- Closes one end of a hollow gripper bar, 130 wide x 54 mm high with 12 mm upper corners. Datum: middle of the bar's lower edge; y across, z up.
- Behind it lie a vacuum chamber (z = 3 to 17, 104 mm wide) and exhaust ducts (z = 20 to 50). The two must stay sealed from each other by a flat 1 mm NBR gasket.
- Held by four M5 x 20 socket screws on 1.6 mm spring washers, into threads at y = ±60, z = 5 and 39.5. No head may stand out.
- M8 slot nuts, 18 x 14 x 5.5 mm, must pass into the bar's slots at y = ±44 (top) and z = 20 (sides). The slots are 9 mm deep.
- A gauge and a vacuum switch connect from above: two G1/8 studs, 8 mm long, 50 mm apart, each sealing on a 15 mm flat.
- At most 20 mm may be added to the bar's length.
- 600 a year.

Six hundred caps a year don't repay a casting die, so this one is milled from 6061-T6 flat bar and anodised.

- Thickness is 16.5 mm. The screws sit on ears 9.5 mm thick; washer and head add 6.6 mm, which leaves them 0.4 mm below the outer face.
- The G1/8 ports stand 7.5 mm from the inner face, so their 15 mm flats end just short of the 1.3 mm edge chamfer.
- From each port a 5 mm hole runs down to meet a 4 mm cross hole at z = 12, which opens into the vacuum chamber and passes the exhaust ducts by.
- The gasket lies in a 0.8 mm recess and is squeezed by a fifth, while the rim round it bears metal to metal.
- Notches as deep as the slots let the nuts slide straight in. Their inner corners keep a 2.6 mm cutter radius.

CAD program (build123d, mm):

```python
"""Blind cap."""

import math
from build123d import *

G8 = 9.73
G8_CORE = 8.8
DRILL_POINT = 118
WIDTH = 130
HEIGHT = 54
SHOULDER_R, FOOT_R = 12, 0.5
TOP_SLOT_Y, SIDE_SLOT_Z = 44, 20
SLOT_DEPTH = 9
SLOT_REBATE_WIDTH, SLOT_REBATE_DEPTH = 11.5, 0.4
CAP_SCREW_Y, CAP_SCREW_LOW_Z, CAP_SCREW_HIGH_Z = 60, 5, 39.5
CAP_SCREWS = [(s * CAP_SCREW_Y, z) for z in (CAP_SCREW_LOW_Z, CAP_SCREW_HIGH_Z) for s in (-1, 1)]
BLIND_CAP = 16.5
EAR = 9.5
CAP_CHAMFER, EDGE_BREAK = 1.3, 0.5
TOP_NOTCH = dict(mouth=10, width=18, depth=SLOT_DEPTH)  # the notches' floors are flush with the slots'
SIDE_NOTCH = dict(mouth=9, width=16.5, depth=SLOT_DEPTH)
NOTCH_LIP, NOTCH_R = 2.4, 2.6  # the corners behind the lips keep the cutter's radius
SCREW_POCKET = 10.6
CAP_SCREW_CLEAR = 5.5
PORT_Y = 25
BLIND_PORT_X = 7.5
PORT_THREAD, PORT_DEPTH, PORT_WAY_D, PORT_CROSS_D = 10.5, 12.5, 5, 4
BLIND_WAY_DEPTH = 44
BLIND_CROSS_Z = 12
RECESS = 0.8
RECESS_RIM = 1
RECESS_R = 3.5
UP = (Align.CENTER, Align.CENTER, Align.MIN)
DOWN = (Align.CENTER, Align.CENTER, Align.MAX)
CLEAR = 10  # how far a cutting outline runs on beyond the metal


def drill_point(d):
    return d / 2 / math.tan(math.radians(DRILL_POINT / 2))


def drill(d, depth):
    """A drilled hole from z = 0 down, with the drill's point under its full depth."""
    with BuildPart() as hole:
        with BuildSketch(Plane.XZ):
            Polygon((0, 0), (d / 2, 0), (d / 2, -depth), (0, -depth - drill_point(d)), align=None)
        revolve(axis=Axis.Z)
    return hole.part


def rounded(corners):
    """A face from corners (x, y) or (x, y, radius)."""
    with BuildSketch() as outline:
        with BuildLine():
            FilletPolyline([c[:2] for c in corners], radius=[c[2] if len(c) > 2 else 0 for c in corners], close=True)
        make_face()
    return outline.sketch


def symmetric(right):
    """All corners of an outline, from those on its right side."""
    return [*right, *((-c[0], *c[1:]) for c in reversed(right))]


def slot_corners(mouth, width, depth, lip, r, rebate=False):
    """A T-slot from one lip round to the other, as (across, into the metal, radius)."""
    edge = [(SLOT_REBATE_WIDTH / 2, 0, 0), (SLOT_REBATE_WIDTH / 2 - SLOT_REBATE_DEPTH, SLOT_REBATE_DEPTH, 0), (mouth / 2, SLOT_REBATE_DEPTH, r)] if rebate else [(mouth / 2, 0, 0)]
    return symmetric([*edge, (mouth / 2, lip, r if rebate else 0), (width / 2, lip, r), (width / 2, depth, r)])


def bar_corners(top=(), side=(), foot=FOOT_R):
    """The bar's outline in y and z, anticlockwise, with the slots or notches given."""
    return symmetric([
        (WIDTH / 2, 0, foot),
        *((WIDTH / 2 - deep, SIDE_SLOT_Z - across, r) for across, deep, r in side),
        (WIDTH / 2, HEIGHT, SHOULDER_R),
        *((TOP_SLOT_Y + across, HEIGHT - deep, r) for across, deep, r in top),
    ])


CAP_TOP_NOTCH = slot_corners(**TOP_NOTCH, lip=NOTCH_LIP, r=NOTCH_R)
CAP_SIDE_NOTCH = slot_corners(**SIDE_NOTCH, lip=NOTCH_LIP, r=NOTCH_R)


def recess_corners(inset=0):
    """The gasket's recess: a rim's width inside the cap's edge and notches."""
    rim, r = RECESS_RIM + inset, RECESS_R - inset
    side, step = WIDTH / 2 - SIDE_NOTCH["depth"] - rim, HEIGHT - TOP_NOTCH["depth"] - rim
    crown = TOP_SLOT_Y - TOP_NOTCH["width"] / 2 - rim
    return symmetric([(side, rim, r), (side, step, r), (crown, step, NOTCH_R + rim), (crown, HEIGHT - rim, r)])


def screw_pocket_corners(side, high):
    """The pocket round a screw's head: open to the side, and the lower one to the underside too."""
    r, out = SCREW_POCKET / 2, WIDTH / 2 + CLEAR
    z = CAP_SCREW_HIGH_Z if high else CAP_SCREW_LOW_Z
    below = [(CAP_SCREW_Y - r, z - r, r), (out, z - r, 0)] if high else [(CAP_SCREW_Y - r, -CLEAR, 0), (out, -CLEAR, 0)]
    return [(side * y, z, r) for y, z, r in [(out, z + r, 0), (CAP_SCREW_Y - r, z + r, r), *below]][::side]


def cap_blank(thickness, port_x):
    """The cap before its air holes are drilled: outline, notches, screw pockets, chamfers, gasket recess and two G1/8 ports."""
    with BuildPart() as cap:
        extrude(Plane.YZ * rounded(bar_corners(CAP_TOP_NOTCH, CAP_SIDE_NOTCH)), thickness, dir=(1, 0, 0))
        for side in (-1, 1):
            for high in (False, True):
                extrude(Plane.YZ.offset(EAR) * rounded(screw_pocket_corners(side, high)), thickness, dir=(1, 0, 0), mode=Mode.SUBTRACT)
        chamfer(cap.faces().sort_by(Axis.X)[-1].edges(), EDGE_BREAK)
        add(cap_envelope(thickness), mode=Mode.INTERSECT)
        extrude(Plane.YZ * rounded(recess_corners()), RECESS, dir=(1, 0, 0), mode=Mode.SUBTRACT)
        with Locations(Plane.YZ):
            with Locations(*CAP_SCREWS):
                Cylinder(CAP_SCREW_CLEAR / 2, EAR, align=UP, mode=Mode.SUBTRACT)
        with Locations((port_x, PORT_Y, HEIGHT), (port_x, -PORT_Y, HEIGHT)):
            add(drill(G8_CORE, PORT_DEPTH), mode=Mode.SUBTRACT)
            Cylinder(G8 / 2, PORT_THREAD, align=DOWN, mode=Mode.SUBTRACT)
    return cap.part


def cap_envelope(thickness):
    """The plain outline, a little oversize, with the broad chamfer round the outer face."""
    with BuildPart() as envelope:
        with BuildSketch(Plane.YZ):
            add(rounded(symmetric([(WIDTH / 2 + 1, -CLEAR), (WIDTH / 2 + 1, HEIGHT + 1, SHOULDER_R + 1)])))
        extrude(amount=thickness)
        chamfer(envelope.faces().sort_by(Axis.X)[-1].edges(), CAP_CHAMFER + 1)
    return envelope.part


def inner_face(x=0):
    """Places on a cap's inner face by (y, z), with -z of the place pointing into the cap."""
    return lambda y, z: Location((x, y, z), (0, -90, 0))


with BuildPart() as cap:
    add(cap_blank(BLIND_CAP, BLIND_PORT_X))
    with Locations((BLIND_PORT_X, PORT_Y, HEIGHT), (BLIND_PORT_X, -PORT_Y, HEIGHT)):
        add(drill(PORT_WAY_D, BLIND_WAY_DEPTH), mode=Mode.SUBTRACT)
    with Locations(*(inner_face()(s * PORT_Y, BLIND_CROSS_Z) for s in (-1, 1))):
        add(drill(PORT_CROSS_D, BLIND_PORT_X), mode=Mode.SUBTRACT)

result = cap.part
```
